Background: a tin figure's head is closed from two halves, and this one is the face. Heights are from the underside of the chin, depths forward from the seam.
- The back half laps outside it by 3 mm. Its inner face is 13.5 mm from the middle at the chin and 15.5 at the crown, 31 mm up.
- Hooks 2.5 mm wide on the back half's rim, at heights 6 and 24.5 on both sides, are straight tabs until the halves are closed, and reach 2.5 mm ahead of the seam. Pushed inward, they stand 1.2 to 1.45 mm ahead of it.
- A 2 mm peg passes the crown on the seam.
- The neck's lug, 16 mm wide, comes up through the chin 8.25 mm ahead of the seam and hooks forward to 9.4.
- An ear on each side, 11.5 mm across and centred at height 15.5, already has a 2 mm wide hook 5.6 mm ahead of the seam. The face must slide under it from the front.
- A coil of 0.6 mm wire arches over the head. Its ends are already hooked in through the back half, under the ears, 2 mm behind the seam at height 15.5.
- Eyes, nose and mouth must read in one colour.
- Yearly need: 100,000, for dry rooms.

A face in relief at this volume is a drawing job: 0.25 mm DC01, drawn, embossed, trimmed, pierced and lacquered. The outline is 0.28 mm smaller than the back half's, one sheet plus its lacquer, so the rim slides inside the lap.

The depth of 11.5 mm leaves room for the neck's lug to hook over the chin. On each side a slot 2.4 mm high runs in from the rim to 5.75 mm ahead of the seam. It is open at the rear, so the face can be pushed on past the coil's end and under the ear's finished hook. Four windows, 2.8 × 1.6 mm, take the back half's hooks.

The eyes are 8.5 mm discs raised 0.7 mm. The nose is a small wedge standing 1.1 mm out, the highest point of the face. The lips rise 0.4 mm, and the mouth is pressed back level with the face, so its edge gives a shadow line.

The model, in build123d:

```python
"""Head front. x runs across, y up from the figure's floor and z forward from the seam; the brief's heights start at y = 105."""

from math import atan, degrees, pi, radians, tan
from build123d import *

TIN = 0.25
UNDER = TIN + 0.03  # a wall with its lacquer: the half that goes inside the lap is this much smaller
LAP = 3
REACH, PUNCH_DEPTH = 12, 1.5  # the dies run on this far past the seam, and the punches past the sheet
TAB_W = 2.5
SLOT_L, SLOT_PLAY = TAB_W + 0.3, 0.2
SEAM_STAND = 1.2
SEAM_WINDOW = 1.6
EMBOSS_R = 0.5
CROWN_Z, CHIN_Z, CROWN_W, CHIN_W, HEAD_DEPTH = 136, 105, 31.5, 27.5, 11.5
CROWN_R, CHIN_R, HEAD_EDGE = 5, 3.5, 3
EYE_X, EYE_Z, EYE_D, EYE_H = 7.3, 125, 8.5, 0.7
NOSE_Z, NOSE, NOSE_H = 117.5, (10, 5.8), 1.1
MOUTH_Z, LIPS, MOUTH, LIPS_H = 113.7, (18, 5.6), (15, 2.6), 0.4
HEAD_TABS = (111, 129.5)
NECK = (23, 16.5)
LUG_W = 16
EAR_Z, EAR = 120.5, (11.5, 4, 1.8)  # cups: diameter, height, edge radius
EAR_SLOT = (2.4, 0.6)
PEG_D = 2
PLAY = 0.1
FLIP, SIDES = Rot(0, 180, 0), (1, -1)
HEAD_TAPER = degrees(atan((CROWN_W - CHIN_W) / 2 / (CROWN_Z - CHIN_Z)))


def both_sides(half):
    """Corners (x, y, radius) of the side toward +x, from the bottom up, and their mirror image."""
    return half + [(-x, y, r) for x, y, r in half[::-1] if x]


def rounded(corners):
    with BuildSketch() as face:
        Polygon(*[(x, y) for x, y, _ in corners], align=None)
        for x, y, r in corners:
            if r:
                fillet(face.vertices().sort_by_distance((x, y, 0))[0], r)
    return face.sketch


def oblong(width, height, r):
    return rounded(both_sides([(width / 2, -height / 2, r), (width / 2, height / 2, r)]))


def disc(d):
    with BuildSketch() as face:
        Circle(d / 2)
    return face.sketch


def grown(sketch, amount):
    with BuildSketch() as face:
        add(sketch)
        if amount:
            offset(amount=amount)
    return face.sketch


def at_height(edges, z):
    return [e for e in edges if abs(e.position_at(0).Z - z) < 1e-4 and abs(e.position_at(0.5).Z - z) < 1e-4]


def in_order(edges):
    return sorted(edges, key=lambda e: tuple(e @ 0.5))


def window(centre, axis, width, height, r=0):
    """An opening that is punched along axis; width and height lie on the next two axes."""
    ways = [Axis.X.direction, Axis.Y.direction, Axis.Z.direction] * 2
    k = "XYZ".index(axis)
    with BuildSketch() as face:
        RectangleRounded(width, height, r) if r else Rectangle(width, height) if height else Circle(width / 2)
    return Plane(centre, x_dir=ways[k + 1], z_dir=ways[k]), face.sketch


def hole(centre, axis, d):
    return window(centre, axis, d, 0)


def seam_window(x, y, axis):
    size = (SLOT_L, SEAM_WINDOW) if axis == "X" else (SEAM_WINDOW, SLOT_L)
    return window((x, y, SEAM_STAND - SLOT_PLAY / 4 + SEAM_WINDOW / 2), axis, *size)


def embossed(form, plane, outline, height, inside):
    """Raises or sinks an outline with walls of 45 degrees; inside is 0 for the sheet's outer face, TIN for its inner one."""
    convex, concave = EMBOSS_R + TIN - inside, EMBOSS_R + inside
    shift = inside * tan(pi / 8) * (-1 if height > 0 else 1)
    with BuildPart() as boss:
        extrude(grown(outline, shift), abs(height), taper=45)
        fillet(at_height(boss.edges(), abs(height)), convex if height > 0 else concave)
    with BuildPart() as part:
        add(form)
        add(plane * (boss.part if height > 0 else FLIP * boss.part), mode=Mode.ADD if height > 0 else Mode.SUBTRACT)
        foot = [e for e in part.edges(Select.LAST) if abs(plane.to_local_coords(e @ 0.5).Z) < 1e-4]
        fillet(in_order(foot), concave if height > 0 else convex)
    return part.part


def shell(form, rim):
    """The sheet between the two faces of a drawn form, trimmed at z = rim."""
    with BuildPart() as part:
        add(form(0))
        add(form(TIN), mode=Mode.SUBTRACT)
        split(bisect_by=Plane.XY.offset(rim))
    return part.part


def head_side(z):
    return CHIN_W / 2 + (z - CHIN_Z) * tan(radians(HEAD_TAPER))


def head_form(under, inside):
    with BuildPart() as form:
        with BuildSketch(Plane.XY.offset(-REACH)):
            add(grown(rounded(both_sides([(CHIN_W / 2, CHIN_Z, CHIN_R), (CROWN_W / 2, CROWN_Z, CROWN_R)])), -under - inside))
        extrude(amount=REACH + HEAD_DEPTH - inside)
        fillet(at_height(form.edges(), HEAD_DEPTH - inside), HEAD_EDGE - inside)
    return form.part


def head_front_form(inside):
    form, face = head_form(UNDER, inside), HEAD_DEPTH - inside
    for side in SIDES:
        form = embossed(form, Plane((side * EYE_X, EYE_Z, face)), disc(EYE_D), EYE_H, inside)
    form = embossed(form, Plane((0, MOUTH_Z, face)), oblong(*LIPS, 1.2), LIPS_H, inside)
    form = embossed(form, Plane((0, MOUTH_Z, face + LIPS_H)), oblong(*MOUTH, 0.9), -LIPS_H, inside)
    with BuildPart() as part:
        add(form)
        with BuildPart() as nose:
            for size, rise, lift, r in ((1, 0, 0, 0.7), (0.2, NOSE_H, 0.32 * NOSE[1], 0.38)):
                with BuildSketch(Plane((0, NOSE_Z + lift, face + rise))):
                    add(rounded(both_sides([(size * NOSE[0] / 2, 0, r), (0, size * NOSE[1], r)])))
            loft(ruled=True)
            fillet(at_height(nose.edges(), face + NOSE_H), EMBOSS_R)
        fillet(in_order(at_height(part.edges(Select.LAST), face)), EMBOSS_R)
    return part.part


HEAD_OPENINGS = [hole((0, CROWN_Z, 0), "Y", PEG_D + PLAY), window((0, CHIN_Z, 0), "Y", NECK[1] + SLOT_PLAY, LUG_W + SLOT_PLAY)]  # boss, neck


def head_front_openings():
    """Under each ear a slot, open at the rim, passes the coil's hook and takes the ear's."""
    return [
        *HEAD_OPENINGS,
        *[window((side * (head_side(EAR_Z) - UNDER), EAR_Z, -LAP), "X", EAR_SLOT[0], 2 * LAP + EAR[0]) for side in SIDES],
        *[seam_window(side * head_side(z), z, "X") for side in SIDES for z in HEAD_TABS],
    ]


part = shell(head_front_form, -LAP)
openings = head_front_openings()

punches = [Solid.extrude(plane.offset(-PUNCH_DEPTH) * outline.face(), 2 * PUNCH_DEPTH * plane.z_dir) for plane, outline in openings]
with BuildPart() as piece:
    add(part)
    add(punches, mode=Mode.SUBTRACT)

result = piece.part
```
